This box, 4,000 a year, holds four AA cells (up to 14.5 x 50.5 mm) side by side on a rover that gets dropped, and snaps by hand over a lid fixed to the rover. The lid is 64 x 67 mm, its rim 8.6 mm above its underside; 16.4 mm either side of the centre it has two front hooks, 4.4 x 1.5 mm, starting 1.5 mm up and reaching 1.3 mm past its front edge, and two rear tongues, 7.6 mm wide and 3.8 mm high, with windows 3.7 x 1.95 mm, while a central rib bears inside the box's rear wall. Inside go contact plates 0.4 mm thick, 13.85 mm high and 13.6 or 28.6 mm wide, with 1.1 mm buttons, barbs at their edges and springs that push with up to 7 N, the two narrow plates, both at the rear, each with a solder tag 1.6 mm wide that turns 2.6 mm back through the wall behind it; a slide switch, 11 x 5 x 5 mm, whose 3 mm knob moves 3 mm on top; and two 1.4 mm leads, which leave at the rear and get pulled.

So many small holders in one shell call for moulding, and ABS gives enough for snaps. The mould parts at the lid's rim, with a slide at each end for the windows, the snap nubs and the lead hole.

The cells' bay is 56 mm long. Cell, two plates and a button take 50.5 + 0.8 + 1.1 mm, which leaves 3.6 mm for the squeezed spring. The plates slide in behind lips, into which their barbs bite. Low ribs bear the cells.

A bulkhead closes the bay at the rear. Behind it, a 7.3 mm space takes the switch and the leads, and a rib there pinches the leads so that a pull doesn't reach the solder.

The front wall runs down to the lid's underside and has two windows for the hooks. At the rear, two nubs stand out 0.6 mm into the tongues' windows. Their lower ramps are long, for easy closing, and the upper ones are at 45 degrees, so a firm pull opens the box.

The part in build123d (millimetres):

```python
"""Battery box."""

import math
from build123d import *

DRAFT = 0.6
SLOPE = math.tan(math.radians(DRAFT))
SHUT_OFF = 4  # the lean of an edge along which a mould's halves shut on each other
BOX_W = 64
BOX_L = 68.5
BOX_H = 19.3
BOX_R = 4
BOX_EDGE = 0.6
BOX_SEAM = 8.6
BOX_WALL, BOX_REAR_WALL, BOX_RIB, BOX_GAP = 1.5, 2.2, 1, 0.1
BOX_FILLET = BOX_WALL / 2  # inside corners
LATCH_X, LATCH_W, LATCH_H, LATCH_T = 16.4, 7.6, 3.8, 1.15
NUB_W, NUB_H, NUB_OUT = 3.4, 1.9, 0.6
HOOK_WINDOW = (5, 2.6)
LEAD_HOLE, LEAD_HOLE_AT = 3.8, (-24.5, 14)
BULKHEAD_Y, BULKHEAD_FOOT, BULKHEAD_SLOT = -9.5, 4, (3.6, 7.5)
LEAD_GRIP, LEAD_GRIP_X, LEAD_GRIP_FOOT = 1, -18, 10.8
DIVIDER_FOOT, LIP_W, LIP_FOOT, CONTACT_SLOT, SADDLE_PITCH = 12.6, 2.8, 8.8, 1, 30
CELL_D = 14.3
CELL_PITCH = 15
CONTACT_W = 13.6
SWITCH_AT = (19.7, -6)
SWITCH_BODY = (11, 5, 5)
SWITCH_KNOB = 3
SWITCH_THROW = 3
CEILING = BOX_H - BOX_WALL
CELL_Z = BOX_H / 2
CELL_XS = [CELL_PITCH * (k - 1.5) for k in range(4)]
BAY_YS = (BULKHEAD_Y - BOX_WALL, -BOX_L + BOX_WALL)
UP = (Align.CENTER, Align.CENTER, Align.MIN)
DOWN = (Align.CENTER, Align.CENTER, Align.MAX)
SIDES = (1, -1)


def mirrored(points):
    """An outline from its half at +x."""
    return [*points, *((-x, y) for x, y in reversed(points))]


def outline(points, plane=Plane.XY):
    """A polygon on a plane; a third number rounds that corner."""
    with BuildSketch(plane) as shape:
        with BuildLine():
            Polyline([p[:2] for p in points], close=True)
        make_face()
        for x, y, radius in (p for p in points if len(p) > 2):
            fillet(shape.vertices().sort_by_distance((x, y, 0))[0], radius)
    return shape.sketch


def drafted(length, width, z0, z1, at=(0, 0), radius=0):
    """A block that has its size at z0 and narrows toward z1 by the draft."""
    with BuildPart() as block:
        with BuildSketch(Plane((*at, z0), x_dir=(1, 0, 0), z_dir=(0, 0, z1 - z0))):
            RectangleRounded(length, width, radius) if radius else Rectangle(length, width)
        extrude(amount=abs(z1 - z0), taper=DRAFT)
    return block.part


def box_prism(inset, rear, front, lean=DRAFT):
    """The box's section, widest at the seam, inset all round and drawn out from y = rear to y = front; its sides lean below the seam."""
    half, radius, low, high = BOX_W / 2 - inset, BOX_R - inset, inset, BOX_H - inset
    side = [(half - math.tan(math.radians(lean)) * (BOX_SEAM - low), low, radius), (half, BOX_SEAM), (half - SLOPE * (high - BOX_SEAM), high, radius)]
    with BuildPart() as prism:
        extrude(outline([*side, *((-x, *rest) for x, *rest in reversed(side))], Plane.XZ.offset(-rear)), rear - front, dir=(0, -1, 0))
    return prism.part


def box_skin():
    with BuildPart() as skin:
        add(box_prism(0, 0, -BOX_L))
        fillet([e for k in (0, -1) for e in skin.edges().group_by(Axis.Y)[k]], BOX_EDGE)
    return skin.part


def across(points):
    """A profile in y and z, drawn right across the box."""
    with BuildPart() as bar:
        extrude(outline(points, Plane.YZ), BOX_W, both=True)
    return bar.part


def end_edges(room, end):
    """Where a room's front (0) or rear (-1) wall meets its sides and its floor or ceiling."""
    return [e for e in room.faces().sort_by(Axis.Y)[end].edges() if abs(e.center().Z - BOX_SEAM) > BOX_GAP]


def latch_face(gap):
    half, top = LATCH_W / 2 + gap, BOX_SEAM + LATCH_H + gap
    return outline(mirrored([(half, BOX_SEAM), (half - 0.1, top)]))


def saddles(z, way):
    """Two ribs across the bay, on which the cells lie"""
    with BuildPart() as ribs:
        with BuildSketch(Plane.XY.offset(z)):
            with Locations((0, sum(BAY_YS) / 2)):
                with GridLocations(0, SADDLE_PITCH, 1, 2):
                    Rectangle(3.5 * CELL_PITCH, BOX_RIB)
        extrude(amount=way * (CELL_Z - CELL_D / 2 - BOX_WALL - 2 * BOX_GAP))
    return ribs.part


def box_room(rear, front):
    """A room of the box between two cross walls, which stand at y = rear and y = front under its ceiling; its corners are round"""
    lean = SLOPE * CEILING
    with BuildPart() as room:
        add(box_prism(BOX_WALL, 0, -BOX_L))
        add(across([(rear + lean, 0), (rear, CEILING), (front, CEILING), (front - lean, 0)]), mode=Mode.INTERSECT)
        split(bisect_by=Plane.XY.offset(BOX_SEAM))
        fillet([*end_edges(room, 0), *end_edges(room, -1)], BOX_FILLET)
    return room.part


rear, front = BAY_YS
lean, rib, edge = SLOPE * CEILING, BOX_RIB + 0.1, CELL_XS[-1] + CONTACT_W / 2
with BuildPart() as bulkhead:
    add(box_prism(BOX_WALL / 2, 0, -BOX_L))
    split(bisect_by=Plane.XY.offset(BOX_SEAM))
    add(box_prism(BOX_WALL + BOX_GAP, 0, -BOX_L, SHUT_OFF))
    add(drafted(BOX_W, BOX_WALL, CEILING, BULKHEAD_FOOT, (0, BULKHEAD_Y - BOX_WALL / 2)), mode=Mode.INTERSECT)
with BuildPart() as box:
    add(box_skin())
    add(across([(1, -1), (1, BOX_SEAM), (front - SLOPE * (CEILING - BOX_SEAM), BOX_SEAM), (front - lean - SLOPE, -1)]), mode=Mode.SUBTRACT)
    for ends in ((-BOX_REAR_WALL, BULKHEAD_Y), BAY_YS):
        add(box_room(*ends), mode=Mode.SUBTRACT)
    # The bulkhead carries the rear contacts, passes their tags and pilots the lid
    add(bulkhead.part)
    for x in (CELL_XS[0], CELL_XS[-1]):
        add(drafted(BULKHEAD_SLOT[0], 2 * BOX_WALL, 0, BULKHEAD_SLOT[1], (x, BULKHEAD_Y - BOX_WALL / 2)), mode=Mode.SUBTRACT)
    for x in (-CELL_PITCH, 0, CELL_PITCH):
        add(drafted(rib - 0.05, rear - front - 2 * CONTACT_SLOT - rib, CEILING, DIVIDER_FOOT, (x, (rear + front) / 2)))
    # Both edges of each contact slide behind a lip, into which its barbs bite
    for wall, way, webs in ((rear, -1, (-CELL_PITCH, CELL_PITCH)), (front, 1, (0,))):
        lip_y, web_y = wall + way * (CONTACT_SLOT + rib / 2), wall + way * CONTACT_SLOT / 2
        for x in webs:
            add(drafted(CELL_PITCH - CONTACT_W + 2 * LIP_W, rib, CEILING, LIP_FOOT, (x, lip_y)))
            add(drafted(rib, CONTACT_SLOT + rib, CEILING, LIP_FOOT, (x, web_y)))
        for side in SIDES:
            add(drafted(2 * LIP_W, rib, CEILING, LIP_FOOT, (side * edge, lip_y)) & box_prism(BOX_WALL / 2, 0, -BOX_L))
            add(drafted(BOX_WALL, CONTACT_SLOT + rib, CEILING, DIVIDER_FOOT, (side * (edge + BOX_WALL / 2 + BOX_GAP), web_y)))
    for side in SIDES:
        x = SWITCH_AT[0] + side * (SWITCH_BODY[0] + BOX_RIB + 0.1) / 2
        add(drafted(BOX_RIB, -BULKHEAD_Y - BOX_RIB, CEILING, CEILING - 3, (x, BULKHEAD_Y / 2 - BOX_RIB)))
    grip = BULKHEAD_Y + LEAD_GRIP  # a rib pinches both leads against the bulkhead
    add(drafted(rib, -grip - BOX_RIB, CEILING, LEAD_GRIP_FOOT, (LEAD_GRIP_X, (grip - BOX_RIB) / 2)))
    add(saddles(CEILING, -1))
    with Locations((*SWITCH_AT, BOX_H)):
        Box(SWITCH_KNOB + SWITCH_THROW + 0.4, SWITCH_KNOB + 0.4, BOX_WALL, align=DOWN, mode=Mode.SUBTRACT)
    with BuildSketch(Plane.XZ):
        with GridLocations(2 * LATCH_X, 0, 2, 1):
            add(latch_face(BOX_GAP))
    extrude(amount=LATCH_T + BOX_GAP / 2, dir=(0, -1, 0), mode=Mode.SUBTRACT)
    floor, top = -LATCH_T - BOX_GAP / 2, BOX_SEAM + NUB_H
    for side in SIDES:  # each nub has a long ramp below, and one of 45 degrees above that lets go at a firm pull
        nub = [(floor, BOX_SEAM + BOX_GAP), (floor + NUB_OUT, top - NUB_OUT - 0.2), (floor + NUB_OUT, top - NUB_OUT), (floor, top)]
        extrude(outline(nub, Plane.YZ.offset(side * LATCH_X)), NUB_W / 2, both=True)
    with Locations([(side * LATCH_X, -BOX_L, BOX_WALL - BOX_GAP) for side in SIDES]):
        Box(HOOK_WINDOW[0], 2 * BOX_WALL, HOOK_WINDOW[1], align=UP, mode=Mode.SUBTRACT)
    with Locations(Plane((LEAD_HOLE_AT[0], 0, LEAD_HOLE_AT[1]), z_dir=(0, 1, 0))):
        Cylinder(LEAD_HOLE / 2, 2 * BOX_REAR_WALL, mode=Mode.SUBTRACT)

result = box.part
```
